We need the fixed anchor that a battery door's hand knob screws into. It sits in a 16.5 mm hole in a 12 mm aluminium frame plate; take the plate's outer face as zero. The door must come to rest on metal 1.6 mm outside that face, which sets the squeeze of its foam seal. The knob's stainless M8 stem reaches 11 to 14 mm in from the door's inner face. Tightened by a gloved hand, it pulls outward with about 2 kN. Behind the plate is a dry room with live electrics, and no water may get in along the thread or round the anchor. Inside, a fixed guide for the battery begins 12 mm from the axis of the lower holes and runs right up to the plate. The doors are opened at every battery change, in the wet. Each robot has eight of these points, so 160 a year.

The anchor has to take a thread, stop the door and keep water out, so I make it one blind boss. It is turned from 6061 bar, which welds to the aluminium plate.

A 16 mm shank goes through the hole from inside. It is 13.6 mm long: 12 for the plate and 1.6 standing proud as the door's stop. Behind it a 22 mm head, 12 mm thick, bears on the plate's inner face. The door presses back on the shank's end, so the knob's 2 kN closes within the boss, and head and weld hold only against the foam's push and the turning of the knob. The head's edge also takes a seal weld all round, laid before the plate goes up to the battery's guide. The head's 11 mm radius clears the guide by 1 mm, but a 3 mm bead laid outside it would reach 14 mm from the axis, 2 mm into the guide. So the head's front edge is bevelled by 2 mm at 45 degrees, and the weld fills the groove that this leaves against the plate. Its throat is 2 mm, against 2.1 for that bead. Any weld that stands out beyond the head's edge is dressed off before the plate goes up, so the 1 mm stays free.

A stainless stem turned in bare aluminium at every battery change, in the wet, would wear the thread and might seize. So the stem runs in a stainless M8 wire insert, 12 mm long, which sits in its own larger thread.

That thread is 16 mm deep, more than the 14 that the stem reaches. With the run-out and point of its 8.4 mm drill the hole ends about 3 mm short of the back, so no water passes. I tap it after welding, so that the heat cannot distort the thread.

The insert is wound in after that. Its tang is broken off and taken out of the hole, or the stem would run against it. The stem is kept greased.

The model, in CadQuery:

```python
"""Knob boss. Blind, and seal-welded from inside; its end is the door's stop.
z = 0 is the back of its head and z points out of the robot; the plate's outer face lies at z = 24."""

import cadquery as cq

PITCH = 1.25  # ISO metric coarse, M8
FRAME_T = 12
KNOB_THREAD = 16
FOAM_FITTED = 1.6
EDGE = 0.5
LENGTH = 10 + 2 + FRAME_T + FOAM_FITTED

# the cone leaves a groove for the seal weld, clear of the battery's guide
piece = (
    cq.Workplane("XZ")
    .polyline([(0, 0), (11, 0), (11, 10), (9, 12), (8, 12), (8, LENGTH), (0, LENGTH)])
    .close()
    .revolve(360, (0, 0, 0), (0, 1, 0))
    .faces("<Z or >Z")
    .edges()
    .chamfer(EDGE)
)

# stainless M8 wire coil, 12 long, without its tang
# Blind thread, drilled three pitches deeper
coil_d = round(8 + 1.3 * PITCH, 1)
drill_d = round(8 + 0.3 * PITCH, 1)
coil_end = LENGTH - KNOB_THREAD
drill_end = coil_end - 3 * PITCH
bore = (
    cq.Workplane("XZ")
    .polyline([
        (0, LENGTH),
        (coil_d / 2, LENGTH),
        (coil_d / 2, coil_end),
        (drill_d / 2, coil_end),
        (drill_d / 2, drill_end),
        (0, drill_end - 0.3 * drill_d),
    ])
    .close()
    .revolve(360, (0, 0, 0), (0, 1, 0))
)

result = piece.cut(bore)
```
